- Guard over the cooling-air inlet of an alternator. Air must pass; a 12 mm test finger must not, because the rotor turns at 1,800 rpm behind it.
- It lies on the flat face of the end bracket. Datum: the shaft's axis; angles count from the horizontal.
- The bracket has six air windows between radii of 255 and 400 mm, and four M8 threads on 850 mm at 0, 90, 180 and 270°. Each window is about 46° wide; they are centred on 0°, 60° and so on, with solid ribs between them.
- In the middle a bearing housing stands out, 294 mm across, with an 8 mm fillet at its root.
- Outside are M16 bolt heads on 940 mm; they begin at a radius of 456 mm.
- A thin cable passes at a radius of 275 mm and 60°, in a grommet for a 16 mm hole.
- One per set, 60 sets a year.

Airflow asks for much open area, safety for narrow gaps. Radial slots give both: there are 139 of them, 8 × 145 mm, and a 12 mm finger can't enter. The 109 that lie over the windows open about 0.11 m² to the air; the other 30 lie against the bracket's ribs and pass none. I laser-cut the screen from 1.5 mm DC01 sheet and powder-coat it. So many slots would need a costly punch, and 60 a year don't pay for one.

- **Slots from 255 to 400 mm radius,** just over the windows. At 2.5° apart they leave 3.1 mm of metal at their inner ends, so one more row between them wouldn't fit.
- **Five slots are left out** round the 16 mm hole, so that the grommet sits in whole sheet.
- **320 mm bore.** It clears the housing's fillet by 5 mm; a closer hole would ride up on it and the screen wouldn't lie flat.
- **885 mm outside.** That leaves 13 mm of edge beyond the four 9 mm screw holes and stays clear of the M16 heads.

The part in FreeCAD (millimetres):

```python
"""Inlet screen. Five slots are left out, for the grommet of the pilot exciter's leads."""

from math import cos, radians, sin

import FreeCAD as App
import Part
from FreeCAD import Vector

CLEAR = {4: 4.5, 5: 5.5, 6: 6.6, 8: 9, 10: 11, 12: 13.5, 16: 17.5, 20: 22}
SCREEN_PCD = 850
FINGER_GAP = 8  # the widest slot in a guard
X = Vector(1, 0, 0)


def circle_of(d, n, start=0):
    return [(d / 2 * cos(radians(start + 360 * k / n)), d / 2 * sin(radians(start + 360 * k / n))) for k in range(n)]


def around(shape, n, start=0):
    return [shape.rotated(Vector(0, 0, 0), X, start + 360 * k / n) for k in range(n)]


def holes(d, start, end, at=((0, 0),)):
    """Cutters along X, 1 mm proud of both faces."""
    return [Part.makeCylinder(d / 2, end - start + 2, Vector(start - 1, y, z), X) for y, z in at]


BAND_T = 1.5
PILOT_LEAD, SCREEN_GROMMET = (275, 60), 16  # where the leads pass the screen: radius, angle
PILOT_LEAD_AT = circle_of(2 * PILOT_LEAD[0], 1, PILOT_LEAD[1])

slot = Part.makeBox(BAND_T + 2, 400 - 255, FINGER_GAP, Vector(-BAND_T - 1, 255, -FINGER_GAP / 2))
slots = around(slot, 144, PILOT_LEAD[1])[3:-2]

screen = Part.makeCylinder((SCREEN_PCD + 35) / 2, BAND_T, Vector(-BAND_T, 0, 0), X)
screen = screen.cut(
    holes(320, -BAND_T, 0)
    + slots
    + holes(CLEAR[8], -BAND_T, 0, circle_of(SCREEN_PCD, 4))
    + holes(SCREEN_GROMMET, -BAND_T, 0, PILOT_LEAD_AT)
)

result = screen
Part.show(result)
```
